- Holds ice against a spinning cutter, carries the feed lever, drops snow into a bowl.
- Datum (mm): X forward along the motor axis from the housing's face, Y up, Z to the far side; X rises 23°.
- Motor: M5 threads at Y ±50, Z ±47, X −2.4, behind plastic with 11.4 holes.
- Cutter: radius 53, face X 74.4; vanes radius 53.5, X 39 to 70, moving down on the far side.
- Back plate: 3 mm O-ring at X 33, groove bottom radius 52.8; 4 mm weep hole at X 10.5, straight below the axis; lugs 3.6 thick at (Y, Z) (54, −32), (−54, 32).
- Lever: M6 pivot at X 81, Y 69, hub Z −9 to 19.5; plate radius 50, centred 69 from the pivot; stops at 0° and 150°.
- Switch: M2 at X 62, Y 61.5 and 71, seat Z 13.5. Cover: M3 at (26, 63), (41, 66.5).
- Wiring: grommet for the switch's two leads in a 5.5 mm hole through the flange at (Y, Z) (61, 19.5); M4 earth screw from behind at (56, 30).
- Bowl: rim 75 below the datum, centre 139 ahead.
- Pivot load: up to 175 N forward, 50 N down.
- Wet; ISO 13857 at the outlet; 30,000 yearly.

Bore, pivot, flange and outlet must keep their places under load, so they are one EN AC-44300 die casting, polished, with holes drilled in a jig. The wall is 2.6 mm.

The alloy is chosen for ice that is eaten: EN 601 allows 0.6% copper in castings that touch food. A380, the usual choice, holds 3 to 4%, at least five times too much; EN AC-44300 holds 0.1% at most. It also fills thin walls well and stands the wet better. The lever, cutter disc and back plate touch the same ice, so the same alloy is asked of their designers.

The bore widens by 1° a side from radius 54.4 to 55.8 at the flange. That lets the core draw and leaves the vanes 1.1 to 2.2 mm. Ahead of the cutter the barrel bends 47° about the pivot, so the lever's plate follows its floor. Lugs reaching in to radius 47.6 stop the plate's rim; a sloping land between the cheeks stops the open lever.

Four 10 mm spigots pass through the plastic and meet the motor, so the screws clamp metal on metal.

The chute leaves on a tangent at the far side. Holes for two 2 mm pins divide its 27.5 mm width into gaps of 7.8 mm, 21 mm or more from the vanes. A 4 mm drain at X 39 empties the lowest point of the snow chamber.

CAD program (FreeCAD, mm):

```python
"""Hopper, die-cast in EN AC-44300: low in copper, for ice that is eaten."""

import FreeCAD as App
import Part
from FreeCAD import Vector
from math import asin, atan2, cos, degrees, hypot, radians, sin, tan

WALL = 2.4  # of housing and base
PIVOT_X, PIVOT_Y, BEND = 81, 69, 47
BARREL_R, BARREL_T, CORE_DRAFT, CAST_DRAFT, BLEND = 57, 2.6, 1, 1.5, 1.2
RIDGE_START, RIDGE_END, RIDGE_Z = (79, 17.5), (147, 11.5), 51.8  # where the die's cores meet
FLANGE_T, FLANGE_HALF, FLANGE_UP, FLANGE_DOWN, FLANGE_R = 6.5, 61, 67, 62, 24
BOLTS = [(y, z) for y in (50, -50) for z in (-47, 47)]  # the last lies behind the chute and has a hexagon head, for a spanner
SPIGOT_D = 10  # round each bolt, through the housing's wall: the screws clamp metal on metal
CHEEK_R, CHEEK_ROOT, NEAR_CHEEK, SLOT, SLOT_BACK = 12.5, 63.5, 16, 9.6, 23
SWITCH_WALL, FAR_CHEEK, POCKETS_X = 13.5, (20, 24.5), (12, 54)
PIVOT_D = 6.1
NOTCH = -65
STOP_R, STOP_ANGLES, STOP_T = 47.6, (49, 66), 4  # lugs that keep the plate off the blades
OUTLET_X, OUTLET_Z, HOOD_T, HOOD_Y, HOOD_SLOPE = (39, 71), (27, 54.5), 2, -60, 20  # the chute at its guard pins, and its mouth
GUARD_Y, GUARD_D, GUARD_HOLE, GUARD_L = -70, 2, 1.98, 36  # ISO 13857 allows gaps of 8 at 20 from the vanes
GUARD_PINS = [(GUARD_Y, OUTLET_Z[0] - GUARD_D / 2 + k * (OUTLET_Z[1] - OUTLET_Z[0] + GUARD_D) / 3) for k in (1, 2)]
DRAIN_X, DRAIN_D = 39, 4  # lets melt water out at the snow chamber's lowest point
WEEP_X, WEEP_D = 10.5, 4  # drains what passes the shaft seal, through back plate and barrel
WIRE_HOLE = (61, 19.5)
WIRE_HOLE_D = 5.5
HOPPER_EARTH = (56, 30)
COVER_SCREWS = [(26, 63), (41, 66.5)]
HANDLE = 4.5
SWING = 150
HUB_R = 10.5
SPRING_ROOM = 12.5
BOW_R = 10.7
MOTOR_SCREWS, LUG_R, LUG_T = [(54, -32), (-54, 32)], 5.5, 3.6  # hold motor and back plate on the housing when the hopper is off
SWITCH_PITCH = 9.5
SWITCH_Y = 66.2
SWITCH_HINGE = (-8.6, 7.6)
STRIP_PRESSED = 2.5
STRIP_T = 0.3
SWITCH_X = PIVOT_X - SWITCH_HINGE[1] - (BOW_R + STRIP_T / 2 + (PIVOT_Y - SWITCH_Y - SWITCH_HINGE[0]) * sin(radians(STRIP_PRESSED))) / cos(radians(STRIP_PRESSED))
SWITCH_SCREWS = [(SWITCH_X, SWITCH_Y + s * SWITCH_PITCH / 2) for s in (-1, 1)]
HOPPER_THREADS = [(COVER_SCREWS, 3, 2.5, 8.5, 10.5), (SWITCH_SCREWS, 2, 1.6, 5.5, 6.5)]  # places, size, tap drill, depths tapped and drilled

X, Y, Z = Vector(1, 0, 0), Vector(0, 1, 0), Vector(0, 0, 1)
YZ = App.Rotation(Vector(1, 1, 1), 120)  # faces +x, its own x runs along y
XZ = App.Rotation(X, 90)  # faces -y


def polar(r, angle):
    return Vector(r * cos(radians(angle)), r * sin(radians(angle)), 0)


def slope(angle):
    return tan(radians(angle))


def placed(shape, plane, origin):
    shape.Placement = App.Placement(Vector(*origin), plane)
    return shape


def cone(plane, origin, r1, r2, height):
    """A cone that stands on a plane moved to the origin given"""
    return placed(Part.makeCone(r1, r2, height), plane, origin)


def above(origin, normal):
    """All the room on one side of a plane"""
    room = Part.makeBox(500, 500, 500, Vector(-250, -250, 0))
    return placed(room, App.Rotation(Z, Vector(*normal)), origin)


def polygon(corners, r=0):
    """A convex outline with rounded corners, counterclockwise, as a function of its inset"""

    def outline(inset):
        bends = []
        for before, corner, after in zip(corners[-1:] + corners[:-1], corners, corners[1:] + corners[:1]):
            a = (corner - before).normalize()
            b = (after - corner).normalize()
            inward = (b - a) * (1 / a.cross(b).z)
            if r:
                centre, radius = corner + inward * r, r - inset
                bends.append(
                    (
                        centre + Vector(a.y, -a.x, 0) * radius,
                        centre - inward * (radius / inward.Length),
                        centre + Vector(b.y, -b.x, 0) * radius,
                    )
                )
            else:
                bends.append((corner + inward * inset,))
        edges = []
        for bend, following in zip(bends, bends[1:] + bends[:1]):
            if r:
                edges.append(Part.Arc(*bend).toShape())
            edges.append(Part.LineSegment(bend[-1], following[0]).toShape())
        return Part.Wire(edges)

    return outline


def rounded(width, height, r=0):
    return polygon([Vector(s * width / 2, t * height / 2, 0) for s, t in ((-1, -1), (1, -1), (1, 1), (-1, 1))], r)


def drafted(outline, reach, taper):
    """A solid from an outline at z = 0 to the same outline, set in by the draft, at z = reach"""
    end = outline(abs(reach) * slope(taper))
    end.translate(Vector(0, 0, reach))
    return Part.makeLoft([outline(0), end], True, True)


PIVOT = Vector(PIVOT_X, PIVOT_Y, 0)


def barrel(grow=0):
    """The elbow's outside: a slight cone, then a bend about the lever's pivot."""
    r = BARREL_R + grow
    section = placed(Part.Face(Part.Wire(Part.makeCircle(r))), YZ, (PIVOT_X, 0, 0))
    bend = section.revolve(PIVOT, Z, BEND)
    return cone(YZ, (0, 0, 0), r + PIVOT_X * slope(CORE_DRAFT), r, PIVOT_X).fuse(bend)


def bore_radius(x):
    return BARREL_R - BARREL_T + (PIVOT_X - x) * slope(CORE_DRAFT)


def core_ridge(side):
    """A low ridge along each side of the bend, where the die's two straight cores meet"""
    sections = []
    for x, y in (RIDGE_START, RIDGE_END):
        corners = [
            Vector(x, y, side * RIDGE_Z),
            Vector(x, y + 20, side * (RIDGE_Z + 5.4)),
            Vector(x, y - 34, side * (RIDGE_Z + 4.8)),
        ]
        sections.append(Part.makePolygon(corners + corners[:1]))
    return Part.makeLoft(sections, True)


def stop_lug(side):
    """The plate's rim lands on it, on the slope of the plate's own draft"""
    corners = [polar(r, side * a) for r, angles in ((STOP_R, STOP_ANGLES), (BARREL_R, STOP_ANGLES[::-1])) for a in angles]
    below, over = [
        placed(drafted(polygon(corners[::-side]), reach, 3), YZ, (PIVOT_X, 0, 0))
        for reach in (-STOP_T, 2)
    ]
    return below.fuse(over).removeSplitter().common(above((PIVOT_X, 0, 0), (-1, 0, side * slope(CORE_DRAFT))))


def bore():
    mouth = Part.makeCylinder(BARREL_R - BARREL_T, 20, PIVOT + polar(PIVOT_Y, BEND - 90), polar(1, BEND))
    room = barrel(-BARREL_T).fuse(mouth)
    for feature in (core_ridge, stop_lug):
        for side in (-1, 1):
            room = room.cut(feature(side))
    return room


CHEEK_START = Vector(FLANGE_T - 1, CHEEK_ROOT, 0)
CHEEK_REACH = PIVOT - CHEEK_START
CHEEK_RISE = degrees(asin(CHEEK_REACH.y / CHEEK_REACH.Length) + asin(CHEEK_R / CHEEK_REACH.Length))


def bracket_outline(inset):
    """A wedge from the flange to a round end about the pivot."""
    foot = 48 + inset
    r = CHEEK_R - inset
    x = CHEEK_START.x + inset
    heel = Vector(PIVOT_X + r, foot, 0)
    front = Vector(PIVOT_X + r, PIVOT_Y, 0)
    top = PIVOT + polar(r, 90 + CHEEK_RISE)
    root = Vector(x, CHEEK_START.y + inset * slope(CHEEK_RISE) - inset / cos(radians(CHEEK_RISE)), 0)
    corner = Vector(x, foot, 0)
    return Part.Wire(
        [
            Part.LineSegment(heel, front).toShape(),
            Part.Arc(front, PIVOT + polar(r, 45 + CHEEK_RISE / 2), top).toShape(),
            Part.LineSegment(top, root).toShape(),
            Part.LineSegment(root, corner).toShape(),
            Part.LineSegment(corner, heel).toShape(),
        ]
    )


def lever_slot():
    """Room for the lever and its spring. Its sloping land stops the open lever; the barrel's notch lets the lever's leg in."""
    back, front, top = polar(1, 90 + HANDLE + SWING), CHEEK_R + 2, 2 * PIVOT_Y
    land = [(-x, (HUB_R + x * back.x) / back.y) for x in (SLOT_BACK + 14, SLOT_BACK)]
    leg = polar(20, NOTCH)
    rooms = []
    for points, far in (
        ([(land[0][0], top), *land, (1 - SLOT_BACK, -20), (front, -20)], SLOT),
        ([(-SPRING_ROOM - 2.5, top), (-SPRING_ROOM - 0.1, -20), (front, -20)], FAR_CHEEK[0]),
        ([(0, top), (0, 0), (leg.x, leg.y), (front, leg.y)], SLOT),
    ):
        corners = [PIVOT + Vector(x, y, -30) for x, y in (*points, (front, top), points[0])]
        room = Part.Face(Part.makePolygon(corners)).extrude(Vector(0, 0, 60))
        for z, side in ((-SLOT, -1), (far, 1)):
            room = room.common(above((PIVOT_X, PIVOT_Y, z), (0, slope(CORE_DRAFT), -side)))
        rooms.append(room)
    return rooms[0].fuse(rooms[1]).removeSplitter(), rooms[2]


def outlet(grow=0):
    """The snow's way out, straight down on a tangent from the bore's far side; grown, it is the hood round it"""
    draft = CORE_DRAFT if grow else -CAST_DRAFT
    top = grow - GUARD_Y * slope(draft)
    section = rounded(OUTLET_X[1] - OUTLET_X[0] + 2 * top, OUTLET_Z[1] - OUTLET_Z[0] + 2 * top, 3 + top)
    chute = placed(drafted(section, 20 - GUARD_Y, draft), XZ, (sum(OUTLET_X) / 2, 0, sum(OUTLET_Z) / 2))
    if grow:
        chute = chute.common(above((0, HOOD_Y, 0), (0, 1, slope(HOOD_SLOPE))))
    return chute


def bracket_pockets():
    """The wedge is cored out from the far side, between ribs for the cover's screws"""
    floor = BARREL_R + 1.2
    ceiling = floor + 10
    wall = 1.8 / cos(radians(CHEEK_RISE))

    def roof(x):
        return min(ceiling, CHEEK_START.y - wall + (x - CHEEK_START.x) * slope(CHEEK_RISE))

    kink = CHEEK_START.x + (ceiling - CHEEK_START.y + wall) / slope(CHEEK_RISE)
    ribs = [x + s * 3 for x, _ in COVER_SCREWS for s in (-1, 1)]
    ends = [POCKETS_X[0], *ribs, POCKETS_X[1]]
    pockets = []
    for x0, x1 in zip(ends[::2], ends[1::2]):
        points = [(x0, floor), (x1, floor), (x1, roof(x1))]
        if x0 < kink < x1:
            points.append((kink, ceiling))
        points.append((x0, roof(x0)))
        pocket = drafted(polygon([Vector(x, y, 0) for x, y in points], 1.2), 5 - SWITCH_WALL - NEAR_CHEEK, CAST_DRAFT)
        pocket.translate(Vector(0, 0, SWITCH_WALL))
        pockets.append(pocket)
    return pockets


def flange_recess():
    """Behind the flange: the O-ring's lead-in, room for the back plate's lugs, and a gutter at the lowest point"""
    x, y = MOTOR_SCREWS[0]
    end = 0.1 * hypot(x, y)

    def lug(inset):
        r = LUG_R + 0.6 - inset
        return Part.Wire(
            [
                Part.LineSegment(Vector(-end, -r, 0), Vector(end, -r, 0)).toShape(),
                Part.Arc(Vector(end, -r, 0), Vector(end + r, 0, 0), Vector(end, r, 0)).toShape(),
                Part.LineSegment(Vector(end, r, 0), Vector(-end, r, 0)).toShape(),
                Part.Arc(Vector(-end, r, 0), Vector(-end - r, 0, 0), Vector(-end, -r, 0)).toShape(),
            ]
        )

    plane = YZ * App.Rotation(Z, degrees(atan2(y, x)))  # in line with the lugs
    lugs = [placed(drafted(lug, LUG_T + 0.2, 3), plane, (0, 0.9 * a, 0.9 * b)) for a, b in MOTOR_SCREWS]
    gutter = placed(drafted(rounded(20, 2 * WEEP_D), 1.5, 10), YZ, (0, -BARREL_R, 0))
    recess = cone(plane, (0, 0, 0), bore_radius(0) + 0.8, bore_radius(0) - 0.4, 4.5)
    for room in (*lugs, gutter):
        recess = recess.fuse(room)
    return recess


def barrel_root(edge):
    """Whether the edge is where the barrel meets the flange's face"""
    p = edge.valueAt((edge.FirstParameter + edge.LastParameter) / 2)
    return FLANGE_T - 1 < p.x < FLANGE_T + 1 and hypot(p.y, p.z) < BARREL_R + 2


def hopper_casting():
    slot, notch = lever_slot()
    near, far = [drafted(bracket_outline, reach, CAST_DRAFT) for reach in (-NEAR_CHEEK, FAR_CHEEK[1])]
    switch_room = drafted(rounded(PIVOT_X, 60), 20, -CAST_DRAFT)  # room for the switch
    switch_room.translate(Vector(PIVOT_X - SPRING_ROOM + 0.8 - PIVOT_X / 2, PIVOT_Y, SWITCH_WALL))
    bracket = near.fuse(far).cut(switch_room)
    for pocket in bracket_pockets():
        bracket = bracket.cut(pocket)
    bracket = bracket.cut(slot)

    hopper = placed(
        drafted(rounded(FLANGE_UP + FLANGE_DOWN, 2 * FLANGE_HALF, FLANGE_R), FLANGE_T + 1, -CAST_DRAFT),
        YZ,
        (0, (FLANGE_UP - FLANGE_DOWN) / 2, 0),
    )
    # the face falls away from the parting
    face = [(FLANGE_T + 0.5, 0), (FLANGE_T - 0.5, 70), (12, 70), (12, -70), (FLANGE_T - 0.5, -70)]
    corners = [Vector(x, -80, z) for x, z in face + face[:1]]
    hopper = hopper.cut(Part.Face(Part.makePolygon(corners)).extrude(Vector(0, 160, 0)))
    # flat seats for the screws
    for y, z in BOLTS:
        hopper = hopper.fuse(Part.makeCylinder(5.2, 1, Vector(FLANGE_T - 1, y, z), X))
    hopper = hopper.fuse(barrel())
    hopper = hopper.makeFillet(BLEND, [edge for edge in hopper.Edges if barrel_root(edge)])

    hopper = hopper.fuse(outlet(HOOD_T)).fuse(bracket)
    cheek_root = Vector(PIVOT_X / 2, BARREL_R, -NEAR_CHEEK)
    nearest = min(hopper.Edges, key=lambda edge: (edge.CenterOfMass - cheek_root).Length)
    hopper = hopper.makeFillet(BLEND, [nearest])
    for y, z in BOLTS:
        hopper = hopper.fuse(cone(YZ, (-WALL, y, z), SPIGOT_D / 2 - 0.1, SPIGOT_D / 2, WALL))
    # a lip that the drain drips from
    hopper = hopper.fuse(cone(XZ, (DRAIN_X, -BARREL_R, 0), DRAIN_D / 2 + 2.5, DRAIN_D / 2 + 1.5, 4))
    for room in (bore(), outlet(), notch):
        hopper = hopper.cut(room)
    for y, z in (*BOLTS, WIRE_HOLE):
        hopper = hopper.cut(cone(YZ, (-WALL, y, z), 3, WIRE_HOLE_D / 2, WALL + FLANGE_T + 0.5))
    return hopper.cut(flange_recess())


hopper = hopper_casting()
for hole in (
    Part.makeCylinder(PIVOT_D / 2, 60, PIVOT - Z * 30, Z),
    Part.makeCylinder(2, FLANGE_T + 1, Vector(0, *HOPPER_EARTH), X),
    Part.makeCylinder(WEEP_D / 2, FLANGE_DOWN, Vector(WEEP_X, 0, 0), -Y),
    Part.makeCylinder(DRAIN_D / 2, FLANGE_DOWN, Vector(DRAIN_X, 0, 0), -Y),
    *[
        Part.makeCylinder(GUARD_HOLE / 2, GUARD_L + 2, Vector(sum(OUTLET_X) / 2 - GUARD_L / 2 - 1, y, z), X)
        for y, z in GUARD_PINS
    ],
):
    hopper = hopper.cut(hole)
for places, d, core, tapped, drilled in HOPPER_THREADS:
    for size, depth in ((d, tapped), (core, drilled)):
        for x, y in places:
            hopper = hopper.cut(Part.makeCylinder(size / 2, depth, Vector(x, y, SWITCH_WALL), -Z))

result = hopper.removeSplitter()
Part.show(result)
```
